Two 6 mm round leads leave a motor side by side, 7.5 mm apart and centred 4.2 mm above a flat metal seat, and this part must seal them against hosing. It stands on the seat in the window of a screwed-down plastic cap: 16.4 mm wide at the foot, sides leaning in 1°, top 8.2 mm above the seat with 2 mm corner radii, and a front wall whose back face is 5 mm behind the cap's front edge. Beside its foot lies a 1 mm gasket with a 16.4 mm notch; behind the wall there is a space 19.4 mm wide and 2.5 mm long before the gasket closes across, the part must not slip out forward, pull on the leads is taken elsewhere, and 30,000 a year are needed.

Sealing two leads, a flat seat and a window at once calls for one soft block squeezed on all sides, moulded in nitrile.

It is 16.8 mm wide and 8.6 mm high, so the closing cap squeezes it by 0.4 mm in height and at least 0.2 mm on each flank. The 5.7 mm bores grip the 6 mm leads, with 1.8 mm of rubber between them.

The block is 5 mm long. A collar over its last 1.5 mm stands out 0.8 mm at each side, behind the cap's wall, and stops it from slipping out. The collar starts 1.5 mm above the seat, so it clears the gasket.

The mould parts at the rear edge. One cavity then forms all outer sealing faces, and no flash crosses them.

The model, in FreeCAD:

```python
"""Grommet. Two-hole rubber bush; its collar lies behind the cap's front wall, over the gasket.

x runs rearward from the grommet's front face, which stands 2 mm behind the cap's front edge; z = 0 is the seat.
"""

import FreeCAD as App
import Part
from FreeCAD import Vector

GASKET_T = 1
LEAD_Y = 3.75
LEAD_H = 4.2
GROMMET_W = 16.8
GROMMET_H = 8.6
GROMMET_R = 2
GROMMET_BORE = 5.7
GROMMET_L = 5
COLLAR_L = 1.5
COLLAR_STEP = 0.8
FLASH_ROOM = 0.5


def edges_along_x(shape):
    middle = shape.BoundBox.Center.x
    return [e for e in shape.Edges if abs(e.CenterOfMass.x - middle) < 0.01]


foot = GASKET_T + FLASH_ROOM

grommet = Part.makeBox(GROMMET_L, GROMMET_W, GROMMET_H, Vector(0, -GROMMET_W / 2, 0))
top_edges = [e for e in edges_along_x(grommet) if e.CenterOfMass.z > GROMMET_H / 2]
grommet = grommet.makeFillet(GROMMET_R, top_edges)

collar_w = GROMMET_W + 2 * COLLAR_STEP
collar = Part.makeBox(
    COLLAR_L, collar_w, GROMMET_H - foot - GROMMET_R,
    Vector(GROMMET_L - COLLAR_L, -collar_w / 2, foot),
)
collar = collar.makeFillet(0.5, edges_along_x(collar))
grommet = grommet.fuse(collar).removeSplitter()

for y in (-LEAD_Y, LEAD_Y):
    bore = Part.makeCylinder(GROMMET_BORE / 2, GROMMET_L, Vector(0, y, LEAD_H), Vector(1, 0, 0))
    grommet = grommet.cut(bore)

result = grommet
Part.show(result)
```
